The lifting drive of a bench bioprinter runs inside a sheet-metal tower, and this cover closes the tower's front and the front part of its right wall. Measure x to the right from the inside of the tower's left wall, y back from a plane 1 mm behind the frame's front edges, and z up from the top of the foot: the cover lies between a foot at z 0 and a top at z 249, spans from x 12 or less to 95.5, and meets the rear cover at y 63. Foot and top each have M3 clearance holes at (13, 6.2), (70.5, 6.2) and (89.3, 51), and the frame's upper left corner is bent to 9 mm inside radius. An arm passes out through the right wall between y 62 and 85, sweeping z 50 to 223, and a cable sleeve enters below it from z 29. Inside the tower a cable guide travels with the arm, at x 1 to 9.5 and from y 1.5 back, sweeping z 75 to 208. A rod carrier lies on the foot and under the top, and reaches x 84.8 beside the holes at y 51; an M3 nut sits under the top at (57.7, 9). The cover carries no working load, is wiped with alcohol, and comes off for service without a hand inside the tower. We need 50 a year.

A cover without load needs only 1.0 mm steel, laser-cut, folded and powder-coated against alcohol. One sheet makes the front and the side, turning the corner at 12 mm outside radius, so there is no seam at the front edge.

The side stops at y 62.8, leaving a small gap to the rear cover. From z 27.5 to 225.5 it is cut back to y 60, which gives the arm 2 mm at its front and lets the sleeve in underneath.

Tabs folded in at foot and top carry press nuts at the six screw positions, so the screws go in from above the top and from below the foot, and no loose nut is needed in the tower. The lower front tab is one 73 mm strip; the others are 9 mm wide. The tabs bear on foot and top, and between them the face stops 0.2 mm short at each end. Its upper left corner is rounded to 8.5 mm to follow the frame's bend. From z 8 to 229.5 the left edge is set in to x 10.5 and folded back 10 mm, which stiffens it and clears the cable guide by 1 mm.

The part in CadQuery (millimetres):

```python
"""Tower front panel."""

import math
import cadquery as cq

T, T_COVER = 1.5, 1.0                    # sheet that carries; sheet that covers
CLINCH_HOLE = 4.2
DECK_Z = 88
TOWER_W = 95.5
TOWER_H = 252
TOWER_R = 12
TOP_BEND_R = 9
INSIDE_H, INSIDE_Z = TOWER_H - 2 * T, DECK_Z + T
FRONT_PANEL_SCREWS = [(13, 6.2), (70.5, 6.2), (89.3, 51)]
SLOT_Y, SLOT_Z, SEAM_Y = (60, 86), (117, 315), 63


def flange(body, at, inward, down, width, length, t, relief=1.5):
    """A square flange: at is the middle of its outer corner, inward runs into the sheet and down along the flange."""
    at, inward, down = cq.Vector(*at), cq.Vector(*inward), cq.Vector(*down)
    slot_x, slot_y = 2.5 * t + relief / 2 - 10, (width + relief) / 2
    notch = (
        cq.Workplane(cq.Plane(at - down * 0.1, inward, down))
        .pushPoints([(2 * t - 8, 0)])
        .rect(16, width)
        .extrude(t + 0.2)
        .pushPoints([(slot_x, -slot_y), (slot_x, slot_y)])
        .slot2D(20, relief)
        .extrude(t + 0.2)
    )
    bend = (
        cq.Workplane(cq.Plane(at, inward, inward.cross(down)))
        .moveTo(2 * t + 0.3, 0)
        .lineTo(2 * t, 0)
        .tangentArcPoint((0, 2 * t), relative=False)
        .lineTo(0, length)
        .lineTo(t, length)
        .lineTo(t, 2 * t)
        .tangentArcPoint((2 * t, t), relative=False)
        .lineTo(2 * t + 0.3, t)
        .close()
        .extrude(width / 2, both=True)
    )
    return body.cut(notch).union(bend)


screws = FRONT_PANEL_SCREWS
slot_edge = SLOT_Y[0]
seam = SEAM_Y - 0.2

t, top, fold_x, ears = T_COVER, INSIDE_H, 10.5, (8, 229.5)

panel = (
    cq.Workplane("XY", origin=(0, 0, 0.2))
    .moveTo(0.5, 0)
    .lineTo(TOWER_W - TOWER_R, 0)
    .tangentArcPoint((TOWER_W, TOWER_R), relative=False)
    .lineTo(TOWER_W, seam)
    .lineTo(TOWER_W - t, seam)
    .lineTo(TOWER_W - t, TOWER_R)
    .tangentArcPoint((TOWER_W - TOWER_R, t), relative=False)
    .lineTo(0.5, t)
    .close()
    .extrude(top - 0.4)
)

slot = (
    cq.Workplane("XY")
    .box(t, seam + 10 - slot_edge, SLOT_Z[1] - SLOT_Z[0], centered=False)
    .edges("|X")
    .fillet(1)
    .translate((TOWER_W - t, slot_edge, SLOT_Z[0] - INSIDE_Z))
)
panel = panel.cut(slot)

# follows the frame's top bend
corner_r, corner_z = TOP_BEND_R - 0.5, top - TOP_BEND_R
corner = (
    cq.Workplane("XZ")
    .moveTo(0, corner_z)
    .lineTo(TOP_BEND_R - corner_r, corner_z)
    .threePointArc(
        (TOP_BEND_R - corner_r * math.sqrt(0.5), corner_z + corner_r * math.sqrt(0.5)),
        (TOP_BEND_R, corner_z + corner_r),
    )
    .lineTo(TOP_BEND_R, top)
    .lineTo(0, top)
    .close()
    .extrude(-t)
)
panel = panel.cut(corner)

panel = flange(panel, (fold_x, 0, sum(ears) / 2), (1, 0, 0), (0, 1, 0), ears[1] - ears[0], 10, t)
panel = panel.cut(cq.Workplane("XY").box(2, t, ears[0], centered=False))
for point, r in (((2, t / 2, ears[0] - 1.5), 3), ((0.5, t / 2, ears[1] + 1.5), 4)):     # the ears' free corners
    panel = panel.edges("|Y").edges(cq.selectors.NearestToPointSelector(point)).fillet(r)

panel = flange(panel, (38.5, 0, 0), (0, 0, 1), (0, 1, 0), 73, 10.7, t)
for x, y in screws[:2]:
    panel = flange(panel, (x, 0, top), (0, 0, -1), (0, 1, 0), 9, 10.7, t)
for z, way in ((0, 1), (top, -1)):
    panel = flange(panel, (TOWER_W, screws[2][1], z), (0, 0, way), (-1, 0, 0), 9, 10.5, t)

for z in (0, top - t):
    holes = cq.Workplane("XY", origin=(0, 0, z)).pushPoints(screws).circle(CLINCH_HOLE / 2).extrude(t)
    panel = panel.cut(holes)

result = panel
```
